An air gripper's piston needs a soft stop at the top of its stroke. The stop lies on the floor of a round dish in the piston and rides with it.

- Dish: 42 mm across
- Rod through the middle: 23.96 mm; the stop must stay on it by itself
- Fixed stop face above: a flat ring from 24.6 to 40 mm in diameter, 2.5 mm over the dish's floor at the end of the stroke
- From that point, 0.8 mm more travel would bring metal against metal, which must not happen.
- Thrust: 3,630 N at 8 bar
- Air must get between the stop and both faces, so that the piston can start back.
- Greased, filtered air, 5 to 60 °C; 500 a year

The 0.8 mm of spare travel decides the hardness: the washer must cushion, yet give well under that. The thrust on the stop ring, less the washer's grooves, is 3,630/658 = 5.5 MPa. I choose NBR of 90 Shore A, with an estimated give of 0.4 mm, still to be tested.

The washer is 2.5 mm thick and 40 mm across, which leaves room in the dish for the rubber to bulge, 1 mm all round before it is stretched. Its 23 mm hole is stretched over the rod and holds it there without glue.

Each face has four radial air grooves, 4 mm wide at the mouth and 0.7 mm deep. They are staggered by 45° between the faces, so no two lie back to back and at least 1.8 mm of rubber remains under each. Their sloping sides release from a simple two-plate mould that parts at mid-height.

The model, in CadQuery:

```python
"""Bumper washer."""

import cadquery as cq

STROKE = 10
BOSS_Z = 21.5
RING_Z = 2
RING_T = 2.5
CAP_Z = RING_Z + RING_T
CAP_T = 5.5
CAP_DISH_DEPTH = 6
PISTON_Z = CAP_Z + CAP_T - CAP_DISH_DEPTH
WEB_T = 5
ROD_Z = PISTON_Z + WEB_T
BUMPER_OD, BUMPER_ID = 40, 23
BUMPER_T = BOSS_Z - STROKE - ROD_Z
BUMPER_GROOVES, BUMPER_GROOVE_W, BUMPER_GROOVE_DEPTH = 4, 4, 0.7

top, root = BUMPER_GROOVE_W / 2, BUMPER_GROOVE_W / 2 - BUMPER_GROOVE_DEPTH
washer = cq.Workplane("XY").circle(BUMPER_OD / 2).circle(BUMPER_ID / 2).extrude(BUMPER_T)

# Radial air grooves, staggered between the two faces
for k in range(2 * BUMPER_GROOVES):
    face, floor = (0, BUMPER_GROOVE_DEPTH) if k % 2 else (BUMPER_T, BUMPER_T - BUMPER_GROOVE_DEPTH)
    groove = (
        cq.Workplane("YZ")
        .polyline([(-top, face), (-root, floor), (root, floor), (top, face)])
        .close()
        .extrude(BUMPER_OD)
        .rotate((0, 0, 0), (0, 0, 1), k * 180 / BUMPER_GROOVES)
    )
    washer = washer.cut(groove)

result = washer
```
